A mower's 0.56 kg battery pack, 60 × 110 mm underneath, is pulled down by a steel strap onto the flat floor of its plastic tray, and this part lies between them so that the pack neither rattles nor takes hard knocks. The strap, once screwed down, leaves a gap of 2 mm; ribs round the pack leave a space of 60.6 × 110.6 mm, jolts reach three times the pack's weight, the bay is sealed against water, and the yearly number is 60,000.

The strap stops at a fixed height, so something soft has to make up the tolerances of pack and tray.

- I take foam 3 mm thick. In the 2 mm gap it is squeezed by a third, which keeps the strap tight even if the gap comes out a few tenths larger.
- It covers the pack's whole underside, 60 × 110 mm. A jolt of 16.5 N over 66 cm² is then only 2.5 kPa, and the pack can't tilt on it.
- The ribs round the pack also keep the pad in place, so it needs no holes or tabs.
- The corners have a radius of 3 mm.
- It is cut from sheet on a steel-rule die.

The model, in OpenSCAD:

```openscad
// Battery pad.

$fn = 96;

WALL = 3.5;
PACK_X = 87;
PACK = [60, 110, 46];
TRAY_Z = 56;

module oblong(length, width, r) {
    offset(r) square([length - 2 * r, width - 2 * r], center = true);
}

// 3 mm foam, squeezed to 2 by the strap
translate([PACK_X, 0, TRAY_Z + WALL])
    linear_extrude(3) oblong(PACK[0], PACK[1], 3);
```
